A navigation lidar stands on top of a truck's sensor column, on a plastic cap with a 3 mm wall. Plastic alone would let it tilt and turn. Design what goes between them.

From the lidar's axis: its round base is 103 mm across, with one central M6 thread 11 mm deep and two dowel holes, 4.1 mm wide and 5 deep, 44.5 mm to either side. The cap has holes to match, 4.2 mm wide for the dowels. The M6 × 20 screw comes up from inside the cap, with its head seated 4 mm below the cap's top. To reach it, the cap is taken off the column; two M6 screws, 64 mm to either side of the axis, hold the cap there with 0.25 mm of play either way. The lidar's cable goes down into the cap 32 mm behind the axis, through a 16 mm hole.

The lidar weighs 0.83 kg and gives off 8 W. Its heading must come back the same after it is exchanged. We build 300 trucks a year.

The lidar's heading should depend on metal, so two 4 mm dowels are pressed into a stiff disc and reach both ways: down into the cap and up into the lidar. With one screw in the middle, they alone stop it turning, and 89 mm between them keeps the angular play small: 0.1 mm in the cap's holes and 0.05 mm in the lidar's, at 44.5 mm from the axis, give 0.19° either way. That is still 34 mm at 10 m, so whoever fits a lidar must hold it turned against the dowels, always the same way, while the screw is tightened. The cap's own screws let it go back turned by another 0.22° either way, or 39 mm at 10 m, so the cap too must be held turned, always the same way, while they are tightened.

Aluminium 6061-T6 is light at the top of a tall column. It does little for the lidar's 8 W: only its rim is bare, and those 31 cm² shed about 0.8 W at 25 K above the air. Nearly all the rest must leave by the lidar's own sides and top. At 9.5 mm thick the disc grips the dowels over more than twice their diameter. The M6 screw still enters the lidar by 20 − 4 − 9.5 = 6.5 mm, just over its own diameter.

The disc has the lidar's own 103 mm diameter, so no ledge collects dust. It is laser-cut from plate; the 6.6 mm screw hole and the 16 mm cable hole are drilled. The dowel holes are drilled under size and reamed to 4 mm N7, because a hole that is only drilled comes out too wide to grip an m6 dowel.

CAD program (build123d, mm):

```python
"""Lidar plate."""

import math
from functools import cache
from build123d import *

T10 = 9.53
CLEAR = {3: 3.4, 4: 4.5, 5: 5.5, 6: 6.6, 8: 9, 10: 11, 12: 13.5}
Z = Vector(0, 0, 1)
SIDES = (-1, 1)  # right, left
LIDAR_D = 103
LIDAR_PLATE_T = T10


def spot(at, way=Z, x=None):
    """A place whose z points along way."""
    return Location(Plane(origin=at, z_dir=way, x_dir=x))


def path(points, closed=False):
    """Lines through (u, v) or (u, v, corner radius)."""
    at = [Vector(*p[:2]) for p in points]
    ends, edges = [], []
    for k, p in enumerate(points):
        if len(p) < 3 or not p[2]:
            ends.append((at[k], at[k]))
            continue
        a, b = (at[k - 1] - at[k]).normalized(), (at[(k + 1) % len(at)] - at[k]).normalized()
        half = math.acos(a.dot(b)) / 2
        ends.append((at[k] + a * (p[2] / math.tan(half)), at[k] + b * (p[2] / math.tan(half))))
        edges.append(Edge.make_three_point_arc(ends[k][0], at[k] + (a + b).normalized() * (p[2] / math.sin(half) - p[2]), ends[k][1]))
    edges += [Edge.make_line(a[1], b[0]) for a, b in zip(ends, ends[1:] + ends[:closed]) if (a[1] - b[0]).length > 1e-6]
    return Wire.combine(edges)[0]


def outline(points, plane=Plane.XY):
    """A sketch face on the plane, facing along its normal."""
    face = Face(path(points, closed=True))
    return plane * (face if face.normal_at().Z > 0 else -face)


def bore(d, points, way, depth):
    with Locations(*[spot(p, way) for p in points]):
        Cylinder(d / 2, depth, align=(Align.CENTER, Align.CENTER, Align.MIN), mode=Mode.SUBTRACT)


def holes(d, points, t):
    """Through a plate that lies on z = 0."""
    bore(d, [(*p, 0) for p in points], Z, t)


def turned(profile, mode=Mode.ADD):
    """Revolves (diameter, z) points about z."""
    revolve(outline([(p[0] / 2, *p[1:]) for p in profile], Plane.XZ), Axis.Z, mode=mode)


def ring(outside, inside, z0, z1):
    return [(inside, z0), (outside, z0), (outside, z1), (inside, z1)]


LIDAR_DOWELS, LIDAR_LEAD_X = [(0, s * 44.5) for s in SIDES], -32  # from the lidar's axis


@cache
def make_lidar_plate():
    with BuildPart() as part:
        turned(ring(LIDAR_D, CLEAR[6], 0, LIDAR_PLATE_T))
        holes(16, [(LIDAR_LEAD_X, 0)], LIDAR_PLATE_T)
        holes(4, LIDAR_DOWELS, LIDAR_PLATE_T)
    return part.part


result = make_lidar_plate()
```
